This shaft carries the rotor of a servo motor and drives a clamping hub. Stations in mm run rearward from the flange face.

- Hub: 9 k6, plain, from −20.5; it must stop short of a fixed plate whose face is at −1.6 (hole 12.8 mm).
- Ball bearings with 10 mm bores, k5 seats: 2.5 to 10.5, held by a 1 mm circlip in front, and 82 to 90.
- Two rotor cores, 13.00 mm bore, pressed on from the front, filling 17.55 to 58.95.
- Encoder hub: 1:10 taper, 8.6 mm at 99, 10 mm long, drawn on by an M3 screw.
- Fixed collar behind the rear bearing: 17 mm bore.
- Load: 100 N across the shaft at −10.25; 2.1 N m; 12,000 rpm.
- All seats must run true to each other.
- 6,000 a year.

Every seat has to run true at 12,000 rpm, so the shaft is turned from C45 bar and all seats are ground between the same two centres. Both end holes have 60 degree centres and M3 threads; the rear one takes the encoder's screw.

Strength isn't the limit. The rear bearing's 21.1 N acts 76.6 mm from the 9.6 mm groove at the rear end of the front bearing's seat, which gives 21.1 x 76.6 / 87 mm³ = 19 MPa. Peak torque adds 17 MPa of shear at the 8.6 mm relief.

Diameters step up from each end, so every piece reaches its seat. The cores start on a 12.98 mm guide, which lines them up, then press onto 13.025 mm and stop at a 15 mm collar. Bearings stop at 12.5 mm shoulders. Reliefs 0.2 mm deep let the grinding wheel run out at the shoulders.

The 10 mm journal ends at −2.2 and forms a step that stops the hub 0.6 mm ahead of the fixed plate.

The part in FreeCAD (millimetres):

```python
"""Shaft. Its origin lies in the plane of the flange face."""

import math
import FreeCAD as App
import Part
from FreeCAD import Vector

FRONT_L = 17.5
BEARING_BORE = 10
BEARING_W = 8
JOURNAL_D = BEARING_BORE + 0.005
FRONT_BEARING_AT, REAR_BEARING_AT = 2.5, 82
FRONT_SHOULDER_AT = FRONT_BEARING_AT + BEARING_W
GROOVE_W = 1.1
STACK_L = 41.5
IRON_MIDDLE = FRONT_L + STACK_L / 2
SHAFT_D, SHAFT_OUT, COLLAR_AT = 9, 20.5, -2.2  # the journal's front end stands proud of the fixed plate and stops the hub
CENTRE_D, SHAFT_TAP_DEEP, SHAFT_DRILL_DEEP = 5.3, 9, 12  # DIN 332 D M3
SHOULDER_D, SEAT_D, STOP_D, STOP_L, NECK_D = 12.5, 13, 15, 3, 9.5
CORE_PRESS, PRESS_L, GUIDE_PLAY, UNDERCUT = 0.025, 37, 0.02, 0.2  # the cores start on a short guide
TAPER_AT, TAPER_D, TAPER_L, TAPER = 99, 8.6, 10, 1 / 10  # encoder seat
MAGNET_L = 18.5
RING_T = 2
MAGNET_PLAY = 0.2  # along the axis: each core is as long as its magnets, this play and one end ring
ROW_L = MAGNET_L + MAGNET_PLAY
CORE_L = ROW_L + RING_T
ROTOR_L = 2 * CORE_L
CORE_AT = IRON_MIDDLE - CORE_L


def tan(degrees):
    return math.tan(math.radians(degrees))


def half_section(points):
    """A half section through the axis from (radius, z) points."""
    corners = [Vector(r, 0, z) for r, z in points]
    return Part.Face(Part.makePolygon(corners + corners[:1]))


def revolved(section):
    """The solid of a half section turned about the Z axis."""
    return section.revolve(Vector(0, 0, 0), Vector(0, 0, 1), 360)


def tapped(d, pitch, deep, drill_deep, z, way=1):
    """A blind tapped hole as a solid: thread, core hole and drill point."""
    core = (d - pitch) / 2
    return revolved(half_section([(0, z), (d / 2, z), (d / 2, z + way * deep), (core, z + way * deep),
                                  (core, z + way * drill_deep), (0, z + way * (drill_deep + core * tan(20)))]))


def shaft_profile():
    """(radius, station) along the shaft, from the drive end to the end of the encoder taper."""
    end, journal, shoulder, seat = SHAFT_D / 2, JOURNAL_D / 2, SHOULDER_D / 2, (SEAT_D + CORE_PRESS) / 2
    guide = (SEAT_D - GUIDE_PLAY) / 2
    stop_at, journal_end = CORE_AT + ROTOR_L, REAR_BEARING_AT + BEARING_W + 1
    relief = lambda r, a: [(r, a), (r - UNDERCUT, a), (r - UNDERCUT, a + GROOVE_W)]
    return [(end - 0.6, -SHAFT_OUT), (end, 0.6 - SHAFT_OUT), *relief(end, COLLAR_AT - GROOVE_W), (journal - 0.2, COLLAR_AT), (journal, COLLAR_AT + 0.2),
            *relief(journal, FRONT_BEARING_AT - GROOVE_W), (journal, FRONT_BEARING_AT),
            *relief(journal, FRONT_SHOULDER_AT - GROOVE_W), (shoulder, FRONT_SHOULDER_AT), (shoulder, CORE_AT - 1), (guide, CORE_AT),
            (guide, stop_at - PRESS_L - 1), (seat, stop_at - PRESS_L), *relief(seat, stop_at - GROOVE_W), (STOP_D / 2, stop_at), (STOP_D / 2, stop_at + STOP_L), (shoulder, stop_at + STOP_L),
            (shoulder, REAR_BEARING_AT), *relief(journal, REAR_BEARING_AT)[1:], (journal, REAR_BEARING_AT + GROOVE_W),
            (journal, journal_end), (NECK_D / 2, journal_end + 1), (NECK_D / 2, TAPER_AT - 3), (TAPER_D / 2, TAPER_AT - 2.5), (TAPER_D / 2, TAPER_AT),
            ((TAPER_D - TAPER * TAPER_L) / 2, TAPER_AT + TAPER_L)]


ends = ((-SHAFT_OUT, 1), (TAPER_AT + TAPER_L, -1))
shaft = revolved(half_section([(0, ends[0][0]), *shaft_profile(), (0, ends[1][0])]))
for z, way in ends:
    shaft = shaft.cut(tapped(3, 0.5, SHAFT_TAP_DEEP, SHAFT_DRILL_DEEP, z, way))
for z, way in ends:  # 60 degree centres
    shaft = shaft.cut(Part.makeCone(CENTRE_D / 2, 0, CENTRE_D / 2 / tan(30), Vector(0, 0, z), Vector(0, 0, way)))

result = shaft
Part.show(result)
```
